An electronics box fills the lower corner of a frame and is closed by a sloping cover. This part carries one edge of that cover.

Take the inner corner, where the rail's top face meets the upright's inner face, as datum.

- The cover's seat runs at 45 degrees and meets both faces 215 mm from the datum.
- Rail and upright are 30 mm wide. The part lies flush with them on both sides.
- The cover is held by M6 screws 98 mm each way from the middle of the slope.
- A flat side plate lies over rail, upright and this part. Its M6 screws enter the part's side at the middle and 98 mm each way, give or take a few millimetres.
- The part cannot be screwed to the rail or the upright directly.
- Load: half of a 0.4 kg cover, with vibration.
- Yearly need: 120.

Two faces at right angles need M6 threads that can shift a little. Slotted 30 × 30 profile in 6063-T6 gives that with hammer nuts and no drilling, and it is as wide as its neighbours.

The seat's length follows from the corner: 215 × √2 = 304 mm. Both ends are mitred at 45 degrees, so they lie flat on the rail and the upright. The long face is 304 mm and the short one 244 mm.

The ends need no fastening, because the side plate's three screws tie the piece to the frame. A load of about 2 N asks nothing of the section. Two saw cuts make the part, and it is then anodised.

The model, in CadQuery:

```python
"""Brace. It lies along x with its middle at the origin. The long face, at +y, is the cover's seat; the corner of rail and upright lies at y = -137."""

import math
import cadquery as cq

PROFILE, PROFILE_R = 30, 2
SLOT_W, SLOT_LIP, SLOT_CAVITY, SLOT_SIDE, SLOT_FLOOR = 8.2, 2.2, 16.8, 5.2, 9  # slot 8 of the 30 series, for M6 hammer nuts
CORE_D, VOID, VOID_AT = 6.8, 3.6, 11.5  # core hole and corner voids
BOX = 245
SLOPE_L = (BOX - PROFILE) * math.sqrt(2)
BRACE_L = SLOPE_L - PROFILE


def profile_bar(reach):
    face, cavity = PROFILE / 2, SLOT_CAVITY / 2
    half = [(SLOT_W / 2, face), (SLOT_W / 2, face - SLOT_LIP), (cavity, face - SLOT_LIP), (cavity, face - SLOT_SIDE), (cavity - SLOT_FLOOR + SLOT_SIDE, face - SLOT_FLOOR)]
    body = cq.Workplane("YZ").rect(PROFILE, PROFILE).extrude(reach, both=True).edges("|X").fillet(PROFILE_R)
    slot = cq.Workplane("YZ").polyline(half[::-1] + [(-x, y) for x, y in half]).close().extrude(reach, both=True)
    for i in range(4):
        body = body.cut(slot.rotate((0, 0, 0), (1, 0, 0), 90 * i))
    core = cq.Workplane("YZ").circle(CORE_D / 2).extrude(reach, both=True)
    voids = cq.Workplane("YZ").rarray(2 * VOID_AT, 2 * VOID_AT, 2, 2).rect(VOID, VOID).extrude(reach, both=True)
    return body.cut(core).cut(voids)


length = BRACE_L
mitre = 45

# outline between the mitred ends, seen along z
run = PROFILE / 2 / math.tan(math.radians(mitre))
short, long = length / 2 - run, length / 2 + run
outline = (
    cq.Workplane("XY")
    .polyline([(-short, -PROFILE / 2), (short, -PROFILE / 2), (long, PROFILE / 2), (-long, PROFILE / 2)])
    .close()
    .extrude(PROFILE, both=True)
)

result = profile_bar(length / 2 + PROFILE).intersect(outline)
```
